Please design the circuit board of a 21 g toy quadcopter. It also carries the four motors, with no chassis beneath it. Datum: centre of the underside, z up.

- Motor axes: 34 mm out on +x, -x, +y and -y. Each motor's holder has a 7.55 mm leg with ribs to 8.0 mm that want 0.2 mm of press. Its key is 1 mm wide and reaches 4.4 mm inward from the axis. Its barbs suit a thickness of 1.0 ± 0.1 mm.
- Cover on top: inside radius 16.0 mm. Its saddles over the arms are 4.5 mm wide inside out to 18.5 mm, then narrow to 3.3 mm at 23.7 mm, where they end 0.35 mm above the arms.
- Screws: 1.4 mm, on each arm at 17.3 mm.
- Pegs: 1 mm, at (-6.68, -6.68) and (8.59, -8.59).
- AWG 26 supply leads: at (10.50, 9.44) and (7.50, 9.19).

A hard landing pushes up with 20 N at each motor axis. The propellers blow down on the arms. We need 50,000 a year.

The board has to be circuit and spring at once, so it is 1 mm FR4, etched and then routed to a cross.

A disc of 15.6 mm radius holds the electronics and clears the cover by almost 0.4 mm. The arms are 5 mm wide all the way from the disc to the pad, which leaves 1.7 mm of laminate beside each 1.6 mm screw hole.

The hard landing sets that width. Arms that narrow to 3 mm would fit the saddles as they are and stand less in the propellers' stream, but at the saddle's end 20 N would give 20 x 10.3 x 6 / (3 x 1²) = 412 MPa. The laminate is sure of only about 415 MPa lengthwise and 345 MPa crosswise, so the two crosswise arms would be 19% over, and in a board 0.9 mm thick, at 509 MPa, all four would be.

The 5 mm arms don't fit the cover in the brief, so its designer is asked for saddles 5.3 mm wide inside and 7.3 mm outside to their ends, which leaves 0.15 mm on each side of an arm. Those ends must also stand only 0.1 mm above the arms: at 0.35 mm the stiffer arms would hardly reach them, and would bend from the screw bosses, 15.2 mm from the motor axis, at 20 x 15.2 x 6 / (5 x 1²) = 365 MPa. With that cover, the arms see 247 MPa at the saddle's end, or 305 MPa at 0.9 mm; landings still need a test. A 4 mm fillet leads from each arm into its pad.

The pad is 11.7 mm wide round a 7.8 mm hole, with about 1 mm of land at its narrowest. A notch 1.3 mm wide takes the key. The peg holes are 1.2 mm and the lead holes 1 mm.

The part in OpenSCAD (millimetres):

```openscad
/* Flight board. */

$fn = 96;

ARM = 34;  // centre to motor
HEADING = 135;  // direction of flight
BOARD_PLAY = 0.15;
SCREW_AT = 17.3;
SCREW_HOLE_D = 1.6;
BOARD_T = 1;
BOARD_R = 15.6;
// a hard landing needs arms 5 mm wide
NECK_HALF = 2.5;
NECK_END = 25;
NECK_FILLET = 4;
ROOT_FILLET = 1;
ARM_ROOT = 13.5;  // distance
// the corners of the leaf round a motor, and how they are rounded
LEAF_HALF = 6.8;
LEAF_TIP = 41;
LEAF_R = 4.8;
TIP_R = 1.2;
MOUNT_HOLE_D = 7.8;
KEY_W = 1;
KEY_REACH = 4.4;
PEG_HOLE_D = 1.2;
CELL_W = 17;
CELL_PLAY = 0.3;
TRAY_BACK = -11.5;
TRAY_W = CELL_W + 2 * CELL_PLAY;
TRAY_WALL = 1;
PEGS = [[0, (TRAY_W + TRAY_WALL) / 2 + 0.15], [TRAY_BACK - TRAY_WALL / 2 - 0.15, 0]];
SUPPLY_PADS = [[-0.75, -14.1], [1.2, -11.8]];  // plus and minus, with x forward
SUPPLY_HOLE_D = 1;

function unit(v) = v / norm(v);

// The points of an arc of radius r that rounds corner p between a and b.
function rounded(a, p, b, r, steps = 24) =
    let (
        u = unit(a - p),
        v = unit(b - p),
        half = acos(u * v) / 2,
        centre = p + unit(u + v) * r / sin(half),
        from = p + u * r / tan(half) - centre,
        start = atan2(from[1], from[0]),
        sweep = sign(v[0] * u[1] - v[1] * u[0]) * (180 - 2 * half)
    )
    [for (i = [0 : steps])
        let (t = start + sweep * i / steps)
        centre + r * [cos(t), sin(t)]];

module arm() {
    root = [ARM_ROOT, NECK_HALF];
    neck = [NECK_END, NECK_HALF];
    leaf = [ARM, LEAF_HALF];
    tip = [LEAF_TIP, 0];
    side = concat(
        [root],
        rounded(root, neck, leaf, NECK_FILLET),
        rounded(neck, leaf, tip, LEAF_R)
    );
    polygon(concat(
        side,
        rounded(leaf, tip, [ARM, -LEAF_HALF], TIP_R),
        [for (i = [len(side) - 1 : -1 : 0]) [side[i][0], -side[i][1]]]
    ));
}

module mount_hole() {
    translate([ARM, 0]) {
        circle(d = MOUNT_HOLE_D);
        translate([1 - KEY_REACH, 0])
            hull()
                for (x = [-1, 1])
                    translate([x * (2 - KEY_W) / 2, 0])
                        circle(d = KEY_W + 2 * BOARD_PLAY);
    }
}

// The routed edge of the board, with the keyed holes for the motor mounts.
module board_outline() {
    difference() {
        offset(r = -ROOT_FILLET) offset(delta = ROOT_FILLET) {
            circle(BOARD_R, $fn = 192);
            for (a = [0 : 90 : 270])
                rotate(a) arm();
        }
        for (a = [0 : 90 : 270])
            rotate(a) mount_hole();
    }
}

linear_extrude(BOARD_T)
    difference() {
        board_outline();
        for (a = [0 : 90 : 270])
            rotate(a) translate([SCREW_AT, 0]) circle(d = SCREW_HOLE_D);
        rotate(HEADING) {
            for (peg = PEGS)
                translate(peg) circle(d = PEG_HOLE_D);
            for (pad = SUPPLY_PADS)
                translate(pad) circle(d = SUPPLY_HOLE_D);
        }
    }
```
